Design the inner core of a folding propeller blade for a drone. The finished blade is solid. Its outer layer, of PA6-GF30, is moulded over this core afterwards, and neither may be much thicker than 5 mm, or voids form.

Positions are from the blade's pivot, outward:
- Pivot: a knurled steel bush, 14 mm outside and 16 mm high, in a round blade eye of 37 mm.
- Blade chord and thickness: 35 and 13.6 mm at 26; 76 and 12 mm at 108; 82 and 9.5 mm at 248; 61 and 5.5 mm at 428; the tip is at 603.
- The section twists from 2° at 26 to 15° at 108, then back to 9° at 428.
- At 26, 108, 248 and 428 the leading edge lies 17.5, 28, 28 and 19 mm ahead of the line through the pivot, and the section has risen 0, 4, 10 and 19 mm above the bush's middle.
- The blade's butt has a small flat at -18.1, the only place where the core may show.
- Pull at the pivot is about 5 kN at 2,400 rpm.
- Wet, to 45 °C. Counter-clockwise blades only: 80,000 a year.

The core exists to split a thick section into layers that cool soundly. It takes 38% of the blade's thickness: 5.3 mm of 14 mm at the shank, which leaves 4.3 mm on each face. Round the bush its eye is 30 mm across and 5.8 mm high, under 5.1 mm of cover each side.

It is moulded in PA6-GF30, the same material as the outer layer, so that the two bond and shrink alike. The steel bush is put in the mould first, and its knurl keys into both shots.

The core follows the blade's twist and starts 3.5 mm behind the leading edge. Its share of the chord falls toward the tip. It ends 428 mm from the pivot, where the blade is only 5.5 mm thick and can be moulded in one layer.

A tab, 7 mm wide and 2.5 mm deep, runs out to the flat at the butt. The gate sits on it, so no gate scar is buried between the layers.

The bush and the tab alone can't keep the core in the middle of the second mould, because some 410 mm would stand free. Even if it were as stiff all along as at the shank (200 mm⁴, 9,500 MPa) and only 25 mm wide, 0.01 bar more on one face than on the other would bend its end by 0.025 × 410⁴ / (8 × 9,500 × 200) = 46 mm. The cover there is 1 to 2 mm, so the melt would press the core through the skin. So the blade's designer is asked for twelve opposed pairs of 4 mm pins in the second mould. They hold the core's faces, and draw back flush while the melt round them is still liquid and can close over the core. They stand 50 mm apart from 50 to 250 mm from the pivot, then 25 mm apart out to 425 mm, by turns 6 mm ahead of and behind the core's middle, so that it can't twist either. The core's faces stay plain under them.

The closer pins are for the core's thin end, 2.1 mm thick and 29 mm wide (12 mm⁴). There, 1 bar more on one face bends it between two pairs by 5 × 2.9 × 25⁴ / (384 × 9,500 × 12) = 0.13 mm. At 50 mm apart it would be 2.1 mm, through the skin. How unevenly the melt presses, and how far its heat softens the core, isn't known, so the first blades must be sawn across to check the cover.

The part in CadQuery (millimetres):

```python
"""Blade spar CCW."""

import math
import cadquery as cq


def tan(degrees):
    return math.tan(math.radians(degrees))


ROTOR_RADIUS = 635
BLADE_ROOT_H = 16
BLADE_ROOT_D = 37
BLADE_PIVOT = 32
BLADE_BOLT_D = 10
BLADE_BUSH = (BLADE_BOLT_D + 0.2, 14, BLADE_ROOT_H)
BLADE_ROWS = [(38, 16, 32, 0, 14, 0), (58, 17.5, 35, 2, 13.6, 0), (90, 22, 52, 10, 13, 1), (140, 28, 76, 15, 12, 4), (200, 30, 86, 14, 11, 7),
              (280, 28, 82, 12, 9.5, 10), (370, 24, 73, 10.5, 7.5, 14), (460, 19, 61, 9, 5.5, 19), (540, 13, 49, 8, 4, 25),
              (600, 4, 35, 7, 2.8, 31), (ROTOR_RADIUS, -10, 14, 6, 1.8, 35)]
BLADE_EDGE, BLADE_CAMBER, BLADE_SHANK = 0.9, 0.04, 200  # the oval shank has become an aerofoil at this radius
SPAR_EYE, SPAR_COVER, SPAR_SHARE, SPAR_END = (30, 5.8), 3.5, 0.38, 460  # its share of the blade's thickness
GATE_FLAT, SPAR_TAB = 0.4, (7, 2.5)  # the tab's width and depth


def aerofoil(row, face):
    """Points from leading to trailing edge on the back (face 1), the camber line (0) or the underside (-1)."""
    radius, lead, chord, pitch, thickness, rise = row
    spots, oval = [], min(max((BLADE_SHANK - radius) / (BLADE_SHANK - BLADE_ROWS[0][0]), 0), 1) ** 2
    for u in (0, 0.03, 0.1, 0.22, 0.4, 0.6, 0.8, 1):
        half = BLADE_EDGE / 2 + (thickness - BLADE_EDGE) * math.sqrt(u * (1 - u)) * (oval + (1 - oval) * 1.54 * (1 - u))
        y = lead - u * chord
        camber = BLADE_CAMBER * max(chord - BLADE_ROWS[0][2], 0) * (4 * u * (1 - u) - 0.6)
        spots.append(cq.Vector(radius - BLADE_PIVOT, y, rise + y * tan(pitch) + camber + face * half))
    return spots


def chordwise(spots):
    return cq.Edge.makeSpline(spots, parameters=[0, 0.06, 0.14, 0.26, 0.43, 0.62, 0.81, 1])


def blade_stations(steps=2):
    """The rows, with more between them on smooth curves."""
    radii = [row[0] for row in BLADE_ROWS]
    curves = [
        cq.Edge.makeSpline(
            [cq.Vector(row[0], row[k], 0) for row in BLADE_ROWS],
            tangents=[cq.Vector(1, 0, 0), cq.Vector(1, (BLADE_ROWS[-1][k] - BLADE_ROWS[-2][k]) / 25, 0)],
            parameters=radii,
            scale=False,
        )
        for k in range(1, 6)
    ]
    stations = [a + (b - a) * k / steps for a, b in zip(radii, radii[1:]) for k in range(steps)] + radii[-1:]
    return [(r, *(curve.positionAt(r, mode="parameter").y for curve in curves)) for r in stations]


def spar_stations():
    return [(r, lead - SPAR_COVER, chord * (0.8 - 0.32 * r / SPAR_END), pitch, SPAR_SHARE * thickness, rise)
            for r, lead, chord, pitch, thickness, rise in blade_stations() if r <= SPAR_END]


def blade_form(rows, eye_d, eye_h):
    """About the blade's pivot."""
    sections, radius, half = [], eye_d / 2, eye_h / 2
    for row in rows:
        back, under = aerofoil(row, 1), aerofoil(row, -1)
        sections.append(cq.Wire.assembleEdges([
            chordwise(back),
            cq.Edge.makeLine(back[-1], under[-1]),
            chordwise(under),
            cq.Edge.makeLine(under[0], back[0]),
        ]))
    eye = (
        cq.Workplane("XZ")
        .polyline([(0, -half), (0.25 - radius, -half), (-radius, 0), (0.25 - radius, half), (0, half)])
        .close()
        .revolve(360, (0, 0), (0, 1))
    )
    bush = cq.Workplane("XY").circle(BLADE_BUSH[1] / 2).extrude(eye_h, both=True)
    return cq.Workplane(obj=cq.Solid.makeLoft(sections)).union(eye).cut(bush)


BLADE_GATE_X = GATE_FLAT - BLADE_ROOT_D / 2


def make_spar_ccw():
    """The first shot, round the steel bush. A tab carries its gate out to the blade's flat, so that no vestige lies between the shots."""
    width, depth = SPAR_TAB
    tab_end = 2 - SPAR_EYE[0] / 2
    tab = (
        cq.Workplane("XY")
        .center((BLADE_GATE_X + tab_end) / 2, 0)
        .rect(tab_end - BLADE_GATE_X, width)
        .extrude(-depth, taper=0.7)
    )
    return blade_form(spar_stations(), *SPAR_EYE).union(tab)


result = make_spar_ccw()
```
